- Keeps apart the outer rings of two matched angular contact bearings, 12 × 28 × 8 mm, in a small inspection spindle.
- Datum: front face of the front bearing. The pair spans 0 to 32 mm, so this part lies between 8 and 24.
- It slides into the same 28.02 mm bore as the bearings.
- A stainless sleeve, 17 mm outside, turns inside it between the inner rings and must not touch it.
- The lock nut clamps the inner rings solid. The bearings must then have exactly their own light preload, so this part must match that sleeve's length within 0.002 mm.
- Speed 60 rpm; the load is the preload only.
- 24 a year.

Length is the only dimension that matters, and what counts is the match with the inner sleeve rather than the figure itself. Holding 16 mm to a micron on two separate parts would be costly. Both are turned with a little stock left on the ends and then ground side by side in one setting, so they come out equal.

Stainless 303 turns cleanly and needs no plating, which would spoil a ground face. The inner sleeve is stainless too, so both grow alike as the spindle warms.

The outside is 27.8 mm, which leaves 0.22 mm in the bore. The sleeve therefore slides in freely and lets the bearings find their own seat. The bore is 23 mm: the 2.4 mm wall bears on the outer rings only, and the turning sleeve keeps 3 mm of clearance all round. Chamfers of 0.3 mm keep burrs off the ring faces.

CAD program (CadQuery, mm):

```python
"""Bearing spacer. z = 0 on its front end, which lies 8 mm behind the front face of the front bearing."""

import cadquery as cq

SPINDLE_BEARING = 28
SPINDLE_BEARING_W = 8
SPINDLE_SPAN = 32

bore = SPINDLE_BEARING - 5
d = SPINDLE_BEARING - 0.2

high, edge = SPINDLE_SPAN - 2 * SPINDLE_BEARING_W, 0.3
sleeve = (
    cq.Workplane("XY")
    .circle(d / 2)
    .circle(bore / 2)
    .extrude(high)
    .edges("%CIRCLE")
    .chamfer(edge)
)

result = sleeve
```
